Design the shaft of a submerged electric boat drive, 40 a year. Positions are in mm aft of the thrust bearing's rear face.
- Rotor: bore 25, from -161 to -91, driven by a key 8 × 7 × 40 at its middle; an M8 end screw and washer clamp it.
- A loose spacer, bore 25.1, fills -91 to -15.
- Thrust bearing 6205: -15 to 0. It takes thrust both ways, about 420 N.
- Tail bearing 6004: 57 to 69, fitted from aft.
- Two 20 mm lip seals: 75 to 82 and 87.5 to 94.5, with grease between.
- Propeller: a 3 mm thrust washer, bore 16.2, starts at 110; the hub, bore 16, runs from 113 to 185. A 5 mm cross pin at 117 drives it, and an M12 lock nut with washer holds it.
- Torque 12.5 N m, peak 25; 2,300 rpm.
- The aft end runs in salt water.

Salt water at the propeller calls for stainless 316, turned from bar and ground where bearings run. The diameters fall from the middle outward, so each bearing goes on from its own end.

A 30 mm collar between the bearings gives the thrust bearing its shoulder at 0. The seats are 25.01 and 20.01 mm for a light press. Under rotor and spacer the shaft is 24.98 mm, so both slide on. It ends 0.5 mm inside the rotor's face, so the end washer clamps rotor, spacer and bearing together.

Seal lips would groove bare 316. Their track is ground to 19.88 mm and hard-chromed to 19.96 mm, still small enough for the tail bearing to pass over it.

The propeller's seat is 15.96 mm. The weakest section is at the 5 mm pin hole, where the 25 N m peak gives about 43 MPa in torsion, before the hole's own stress rise.

CAD program (CadQuery, mm):

```python
"""Propeller shaft. z runs aft, and the thrust bearing's rear face, the brief's zero, is at z = 55."""

import cadquery as cq

POD_SPIGOT = 36
STACK = 70
THRUST_Z, TAIL_BEARING_Z = 40, 112  # 6205 and 6004 bearings
PROP_Z = 168
PROP_HUB = 72
DRIVE_PIN_Z = 172
ROTOR_Z = -POD_SPIGOT - STACK
SHAFT_THREAD = 20
KEY = (8, 7, 40)  # DIN 6885
THRUST_WASHER_T = 3
TRACK_D, TRACK_CHROME = 19.96, 0.04  # the seals' track as finished, under the tail bearing's bore, and the chrome that is left on it


def tap(body, z, thread, depth, run_on=3):
    """A blind thread up from z, with the tap drill running on so many pitches."""
    mouth = cq.Workplane("XY", origin=(0, 0, z))
    pitch = COARSE[thread]
    body = body.cut(mouth.circle(thread / 2).extrude(depth))
    return body.cut(mouth.circle((thread - pitch) / 2).extrude(depth + run_on * pitch))


def turned(points):
    """Revolves corners (radius, z) about z."""
    return cq.Workplane("XZ").polyline(points).close().revolve(360, (0, 0, 0), (0, 1, 0))


COARSE = {3: 0.5, 4: 0.7, 5: 0.8, 6: 1, 8: 1.25, 10: 1.5, 12: 1.75}
SHAFT_END = PROP_Z + PROP_HUB
TRACK_R = TRACK_D / 2 - TRACK_CHROME
BEARING_FIT, SLIDE_FIT, PROP_SEAT = 0.005, -0.01, PROP_Z - THRUST_WASHER_T  # on the radius: k5 under the bearings, g6 on the way to them
SHAFT_FRONT = [(11.7, ROTOR_Z + 0.5), (12.5 + SLIDE_FIT, ROTOR_Z + 1.5), (12.5 + SLIDE_FIT, THRUST_Z - 1), (12.5 + BEARING_FIT, THRUST_Z), (12.5 + BEARING_FIT, THRUST_Z + 15),
               (15, THRUST_Z + 15)]
SHAFT_BACK = [(5, SHAFT_END + 21), (6, SHAFT_END + 20), (6, SHAFT_END - 2), (7.3, SHAFT_END - 2), (7.98, SHAFT_END - 3), (7.98, PROP_SEAT), (9, PROP_SEAT),
              (TRACK_R, PROP_SEAT - 3), (TRACK_R, TAIL_BEARING_Z + 13), (10 + BEARING_FIT, TAIL_BEARING_Z + 12), (10 + BEARING_FIT, TAIL_BEARING_Z),
              (12, TAIL_BEARING_Z), (15, TAIL_BEARING_Z - 3)]

shaft = turned([(0, SHAFT_FRONT[0][1]), *SHAFT_FRONT, *SHAFT_BACK[::-1], (0, SHAFT_BACK[0][1])])
shaft = tap(shaft, SHAFT_FRONT[0][1], 8, SHAFT_THREAD)

drive_pin = cq.Workplane("YZ", origin=(-8, 0, DRIVE_PIN_Z)).circle(5 / 2).extrude(16)
key_seat = (
    cq.Workplane("XY")
    .box(5, KEY[0], KEY[2], centered=(False, True, True))
    .edges("|X")
    .fillet(3.99)
    .translate((8.5, 0, ROTOR_Z + STACK / 2))
)

result = shaft.cut(drive_pin).cut(key_seat)
```
